- Covers the plugs and cores under a servo motor's body and guides two cables out.
- Datum: the body's flat underside, depth downward; y rearward from the motor's flange face; x from the centre plane.
- Contents: to 10.1 mm deep, from y = 17.6 to the cable exits, within 11 mm either side.
- A 6.6 mm cable leaves rearward at x = 0; a 5.2 mm cable leaves toward +x at y = 51. Both centres lie 5.8 mm deep. Each carries a rubber bush, 9.6 and 8.2 mm wide at the top and narrowing downward by 3° a side, fitted before this part goes on.
- The underside has M2.5 threads at (8, 32.7) and (−8, 50).
- A foam gasket, 1.5 mm thick and 3 mm wide, lies between the rim and the body and should be squeezed by a third.
- Stay within 17 mm of depth, and end at y = 60.
- Up to 110 °C, flame-retardant. 6,000 a year.

The hood must come off without disturbing the cables, so it is an open tray that rises over them. I mould it in PBT-GF30 V0, with 1.8 mm walls and 2° of draft.

It is 27.4 mm wide and runs from y = 14 to 60. Its inside floor lies 10.5 mm below the body, just clear of the deepest core. Each exit is a notch open to the rim and tapered by 3°: the bush already sits on its cable, and the hood slides over it.

Two posts take the M2.5 screws. They stand 1 mm higher than the rim and touch the metal, so the 1.5 mm gasket is always squeezed to 1 mm, however hard the screws are tightened. The heads sink into 2.1 mm recesses, and nothing stands out below. The front wall leans back by 2.9 mm.

The model, in CadQuery:

```python
"""Cable hood. z = 0 is the outside of its floor and z points up, so the body's underside lies at z = 12.3; x and y are the brief's."""

import math
import cadquery as cq

BRACKET_L = 20
BAND_L = 8
HOUSING_L = 32
HOUSING_AT = BRACKET_L + BAND_L
COVER_AT = HOUSING_AT + HOUSING_L
DRAFT = 1
PIN_DRAFT = 3
SMALL_HOLE = 2.7
HOOD_W, HOOD_H, HOOD_WALL, HOOD_FRONT, HOOD_RAKE, HOOD_DRAFT, HOOD_R = 27.4, 11.3, 1.8, 14, 2.9, 2, 2.5
GASKET_GAP = 1
HOOD_SCREWS, HOOD_POST_D, HOOD_RECESS_D, HOOD_RECESS_L = ((8, 32.7), (-8, 50)), 5.2, 5.4, 2.1
PAD_Z = HOOD_H + GASKET_GAP
CABLE_Z, POWER_X, SIGNAL_Y, POWER_D, SIGNAL_D = 6.5, 0, 51, 6.6, 5.2
BUSH_WALL = 1.5


def slope(length, degrees):
    return length * math.tan(math.radians(degrees))


def screw_cones(z, bottom_r, top_r, height):
    cone = cq.Solid.makeCone(bottom_r, top_r, height)
    return (
        cq.Workplane("XY")
        .workplane(offset=z)
        .pushPoints(HOOD_SCREWS)
        .eachpoint(lambda loc: cone.moved(loc), True)
    )


def hood_shell(inset=0):
    """The hood's outside, or what lies a wall's thickness inside it."""
    sections = []
    for z in (inset, HOOD_H):
        side, front = inset + slope(HOOD_H - z, HOOD_DRAFT), HOOD_FRONT + inset + HOOD_RAKE * (1 - z / HOOD_H)
        back = COVER_AT - side
        section = cq.Sketch().rect(HOOD_W - 2 * side, back - front).vertices().fillet(HOOD_R - inset * 0.8)
        sections.append(section.moved(cq.Location((0, (front + back) / 2, z))))
    return cq.Workplane("XY").placeSketch(*sections).loft(ruled=True)


HOOD_LEAN = slope(HOOD_H - CABLE_Z, HOOD_DRAFT)
POWER_EXIT = cq.Plane((POWER_X, COVER_AT - HOOD_LEAN, CABLE_Z), (-1, 0, 0), (0, 1, 0))
SIGNAL_EXIT = cq.Plane((HOOD_W / 2 - HOOD_LEAN, SIGNAL_Y, CABLE_Z), (0, 1, 0), (1, 0, 0))


def hood_notch(plane, cable, through=2 * HOOD_WALL):
    """A drafted notch from the hood's floor to its rim, about the cable's middle."""
    half, top, bottom = cable / 2 + BUSH_WALL, HOOD_H - CABLE_Z, HOOD_WALL - CABLE_Z
    foot = half - slope(top - bottom, PIN_DRAFT)
    outline = (
        cq.Sketch()
        .polygon([(half, top), (-half, top), (-foot, bottom), (foot, bottom), (half, top)])
        .vertices("<Y")
        .fillet(2)
    )
    return cq.Workplane(plane).placeSketch(outline).extrude(through, both=True)


def make_cable_hood():
    hood = hood_shell().faces("<Z").edges().fillet(1.2).cut(hood_shell(HOOD_WALL))
    # screw posts over sunk heads; they stand on the housing, and so limit the gasket's squeeze
    seat, post = HOOD_RECESS_L + HOOD_WALL, HOOD_POST_D / 2
    return (
        hood.union(screw_cones(HOOD_WALL, post + 1.4, post + 1.3, seat - HOOD_WALL))
        .union(screw_cones(seat, post + slope(PAD_Z - seat, DRAFT), post, PAD_Z - seat))
        .cut(screw_cones(0, HOOD_RECESS_D / 2 + 0.1, HOOD_RECESS_D / 2, HOOD_RECESS_L))
        .cut(screw_cones(HOOD_RECESS_L, SMALL_HOLE / 2, SMALL_HOLE / 2 + 0.15, PAD_Z - HOOD_RECESS_L))
        .cut(hood_notch(POWER_EXIT, POWER_D))
        .cut(hood_notch(SIGNAL_EXIT, SIGNAL_D))
    )


result = make_cable_hood()
```
